Two plastic gears with 1.25 mm bores spin on this fixed axle in a micro servo, in grease. Measured from its lower end, it is gripped by a nylon hole 1.29 mm across and 2.73 mm deep, carries the gears from 2.75 to 5.48 mm and from 5.5 to 11.55 mm, and is steadied by a 1.22 mm socket that runs from 11.65 to 13.1 mm and has a thin roof that must not be pushed. The worst load is 46 N sideways at 9.45 mm, with the drive stalled at 6 V, and 200,000 are needed a year.

The gear bores set the diameter at 1.2 mm. Taken as a beam between the hole's mouth and the middle of the socket, the pin sees 46 × 6.7 × 2.8 / 9.5 = 91 N mm, which is 540 MPa. Boron bolt steel, hardened to a yield of about 900 MPa, carries that with a factor of 1.7.

At this volume the blank is cold headed from wire, one blow pointing both ends with 0.1 mm chamfers. The axle is then ground as a bearing surface.

The foot is 1.3 mm across its mean and knurled, so it bites into the nylon. At 2.6 mm long it ends 0.13 mm below the hole's mouth, and the lower gear cannot rub on it. The overall length of 12.9 mm enters the socket by 1.25 mm and stops 0.2 mm short of its roof, more than the 0.1 mm length tolerance.

CAD program (build123d, mm):

```python
"""Middle pin. Axle of the first and third gears; its foot is pressed to the floor of its hole."""

from build123d import *

ON = (Align.CENTER, Align.CENTER, Align.MIN)
PIN_D = 1.2
PIN_FOOT_D = 1.3  # the mean of the knurl, whose ridges are not drawn
PIN_CHAMFER = 0.1
MIDDLE_PIN_L = 12.9
MIDDLE_FOOT_L = 2.6
length = MIDDLE_PIN_L
foot = MIDDLE_FOOT_L

with BuildPart() as axle:
    Cylinder(PIN_D / 2, length, align=ON)
    Cylinder(PIN_FOOT_D / 2, foot, align=ON)
    rims = axle.edges().filter_by(GeomType.CIRCLE).sort_by(Axis.Z)
    chamfer([rims[0], rims[-1]], PIN_CHAMFER)

result = axle.part
```
